Last gear and horn shaft of a low-priced servo. In mm, z from the case's underside.
- Driven at 34:11 by a pinion of 11 teeth, module 0.4, 20 degrees, shift +0.45, at 9.1 centres, z 20.65 to 24.9.
- Lower bearing 5 x 8 x 2, z 19.4 to 21.4, its inner ring on a fixed spigot. Upper bearing of the same size, z 27 to 29, its outer ring in the roof.
- Horn: 21-tooth spline, 4.9 across, 3 long, ending at z 33.4, with an M2.5 screw.
- A sensor blade, 1.2 x 3, on the axis from z 21.3 to 23.3, turns with the gear and must take no thrust.
- A 2 x 4 stop pin at radius 4.5, top at z 26.35, in line with the blade. It swings 95 degrees each way from the side opposite the pinion.
- From z 24.9 a neighbouring wheel, on the pinion's axis, leaves 5.9 across round the shaft.
- 0.755 N m stalled, for moments; 0.25 working. 50,000 a year.

Wheel, hub and shaft are one piece, so no joint carries the 0.755 N m. The low price decides for brass C360: it turns fast, and one push through a die cuts the spline. The cost is strength. The teeth see 110 N on a 4 mm face, an estimated 295 MPa at the root, near yield. I accept that for moments.

The lower bearing's outer ring is pressed into the 9.6 mm hub, since its inner ring is fixed. The upper journal is 4.99 mm and slides in its bearing. A 5.6 mm shoulder below it clears the neighbouring wheel by 0.15 mm.

A neck of 4.2 mm gives the spline die room to run out. Around the horn's thread it sees about 59 MPa in shear.

The blade's slot is 0.01 mm wider than the blade and leaves 0.3 mm over its end, so thrust stays off the sensor. The stop pin's hole is 2.3 mm deep.

The part in CadQuery (millimetres):

```python
"""Output gear. Wheel, shaft and spline in one, drawn at its height in the case."""

import math
import cadquery as cq


class Gear:
    def __init__(self, module, teeth, shift, topped, thinned):
        self.module = module
        self.teeth = teeth
        self.shift = shift
        self.topped = topped
        self.thinned = thinned


DECK_TOP = 18  # the deck is the case's floor under the gears; wheel 1, the lowest, turns just above it
LEAD_IN = 0.3
SMALL_LEAD_IN = 0.15
PRESSURE_ANGLE = 20
OUTPUT_WHEEL = Gear(0.4, 34, -0.19, 0.05, 0.03)
ROOT_FILLET = 0.35  # modules
FACE_1 = 0.8
FACE_2 = 1
FACE_4 = 4
GEAR_GAP = 0.25  # between wheels that pass over each other
WHEEL_1_GAP = 0.35  # over wheel 1, which rocks most on its short bore
THRUST_H = 0.25  # lifts wheel 1 off the deck
END_PLAY = 0.15  # of each shaft between deck and roof
GEAR_BREAK = 0.1
SPLINE_TEETH, SPLINE_D = 21, 4.9  # 21-tooth servo spline
SPLINE_ROOT_D = 4.35
SPLINE_LAND = 0.15  # flat at each tip and root
SPLINE_L = 3
SPLINE_BREAK = 0.4
SPLINE_RUN_OUT = 0.25
SHAFT_TOP = 33.4
NECK_D = 4.2
NECK_L = 0.5
HORN_THREAD = 2.5  # M2.5 horn screw
HORN_CORE_D = 2.05
HORN_MOUTH_D = 3
HORN_THREAD_L = 5
HORN_DRILL_L = 6.5
BEARING_D = 8
BEARING_W = 2
BEARING_PRESS = 0.01  # N7 seat in the hub
JOURNAL_D = 4.99  # slides in the upper bearing
UPPER_BEARING_Z = 27
RING_RELIEF = 0.1  # keeps a shoulder off the other ring
BEARING_RELIEF_D = 7
SHOULDER_D = 5.6
HUB_D = 9.6
SLOT_W, SLOT_L, SLOT_DEPTH = 1.21, 4.2, 2  # the potentiometer's blade slides in it, lengthwise and endwise
STOP_PIN_D = 2
STOP_PIN_DEPTH = 2.3
STOP_R = 4.5


def pitch_d(gear):
    return gear.module * gear.teeth


def tip_d(gear):
    return gear.module * (gear.teeth + 2 + 2 * gear.shift - 2 * gear.topped)


def root_d(gear):
    return gear.module * (gear.teeth - 2.5 + 2 * gear.shift)


WHEEL_1_Z = DECK_TOP + THRUST_H
WHEEL_2_Z = WHEEL_1_Z + FACE_1 + WHEEL_1_GAP
PINION_1_TOP = WHEEL_2_Z + FACE_2 + GEAR_GAP
OUTPUT_WHEEL_Z = PINION_1_TOP
OUTPUT_WHEEL_TOP = OUTPUT_WHEEL_Z + FACE_4
LOWER_BEARING_Z = WHEEL_2_Z
SHOULDER_Z = UPPER_BEARING_Z - END_PLAY
SLOT_Z = LOWER_BEARING_Z + BEARING_W + 2 * RING_RELIEF
STOP_PIN_Z = OUTPUT_WHEEL_TOP - STOP_PIN_DEPTH


def level(z):
    return cq.Workplane("XY", origin=(0, 0, z))


def flank(gear, thinning):
    """One flank as radii and half angles, from the root fillet to the tip."""
    pressure = math.radians(PRESSURE_ANGLE)
    base, root, tip = pitch_d(gear) / 2 * math.cos(pressure), root_d(gear) / 2, tip_d(gear) / 2
    half = (math.pi / 2 + 2 * gear.shift * math.tan(pressure) - thinning / gear.module) / gear.teeth + math.tan(pressure) - pressure
    first, last = (math.sqrt(max((r / base) ** 2 - 1, 0)) for r in (root + ROOT_FILLET * gear.module, tip))
    rolls = [first + (last - first) * k / 4 for k in range(5)]
    return [(base * math.hypot(1, roll), half - roll + math.atan(roll)) for roll in rolls]


def gear_outline(gear, z):
    """Involute teeth, the first on +x."""
    points = flank(gear, gear.thinned * gear.module)
    root, pitch = root_d(gear) / 2, 2 * math.pi / gear.teeth
    polar = lambda r, angle: (r * math.cos(angle), r * math.sin(angle))
    (start, foot), (tip, land) = points[0], points[-1]
    toe = foot + (pitch / 2 - foot) * 2 / 3
    outline = level(z).moveTo(*polar(root, -toe))
    for middle in (k * pitch for k in range(gear.teeth)):
        outline = (
            outline
            .bezier([polar(root, middle - toe), polar(root, middle - foot), polar(start, middle - foot)])
            .spline([polar(r, middle - angle) for r, angle in points])
            .threePointArc(polar(tip, middle), polar(tip, middle + land))
            .spline([polar(r, middle + angle) for r, angle in reversed(points)])
            .bezier([polar(start, middle + foot), polar(root, middle + foot), polar(root, middle + toe)])
            .threePointArc(polar(root, middle + pitch / 2), polar(root, middle + pitch - toe))
        )
    return outline.close()


def spline_points():
    """The serrations of the output spline."""
    pitch = 2 * math.pi / SPLINE_TEETH
    tip, root = SPLINE_LAND / SPLINE_D, pitch / 2 - SPLINE_LAND / SPLINE_ROOT_D
    tooth = [(SPLINE_ROOT_D, -root), (SPLINE_D, -tip), (SPLINE_D, tip), (SPLINE_ROOT_D, root)]
    return [(d / 2 * math.cos(k * pitch + angle), d / 2 * math.sin(k * pitch + angle)) for k in range(SPLINE_TEETH) for d, angle in tooth]


neck = SHAFT_TOP - SPLINE_L
gear = (
    cq.Workplane("XZ")
    .polyline([
        (0, LOWER_BEARING_Z), (HUB_D / 2, LOWER_BEARING_Z), (HUB_D / 2, OUTPUT_WHEEL_TOP),
        (SHOULDER_D / 2, OUTPUT_WHEEL_TOP), (SHOULDER_D / 2, SHOULDER_Z), (JOURNAL_D / 2, SHOULDER_Z),
        (JOURNAL_D / 2, neck - NECK_L - GEAR_BREAK), (JOURNAL_D / 2 - GEAR_BREAK, neck - NECK_L), (NECK_D / 2, neck - NECK_L),
        (NECK_D / 2, neck), (JOURNAL_D / 2 - SPLINE_RUN_OUT, neck), (JOURNAL_D / 2, neck + SPLINE_RUN_OUT),
        (JOURNAL_D / 2, SHAFT_TOP - SPLINE_BREAK), (JOURNAL_D / 2 - SPLINE_BREAK, SHAFT_TOP), (0, SHAFT_TOP),
    ])
    .close()
    .revolve(360, (0, 0, 0), (0, 1, 0))
)
gear = gear.union(gear_outline(OUTPUT_WHEEL, OUTPUT_WHEEL_Z).extrude(FACE_4))
gear = gear.cut(level(neck).circle(SPLINE_D).polyline(spline_points()).close().extrude(SPLINE_L))

# tapped hole for the horn screw
gear = gear.faces(">Z").workplane(origin=(0, 0, SHAFT_TOP)).cskHole(HORN_THREAD, HORN_MOUTH_D, 90, HORN_THREAD_L)
gear = gear.faces(">Z").workplane(origin=(0, 0, SHAFT_TOP)).hole(HORN_CORE_D, HORN_DRILL_L)

# seat of the lower bearing, and the slot that turns the potentiometer
gear = gear.cut(level(LOWER_BEARING_Z).circle((BEARING_D - BEARING_PRESS) / 2).extrude(BEARING_W))
gear = gear.cut(level(LOWER_BEARING_Z).circle(BEARING_RELIEF_D / 2).extrude(SLOT_Z - LOWER_BEARING_Z))
gear = gear.faces("<Z").edges().chamfer(SMALL_LEAD_IN)
gear = gear.cut(level(SLOT_Z).slot2D(SLOT_L, SLOT_W).extrude(SLOT_DEPTH))
gear = (
    gear.edges()
    .filter(lambda edge: abs(edge.Center().z - SLOT_Z) < 0.001 and edge.Length() < SLOT_L)
    .chamfer(LEAD_IN)
)

gear = gear.cut(level(STOP_PIN_Z).center(STOP_R, 0).circle(STOP_PIN_D / 2).extrude(STOP_PIN_DEPTH))

result = gear
```
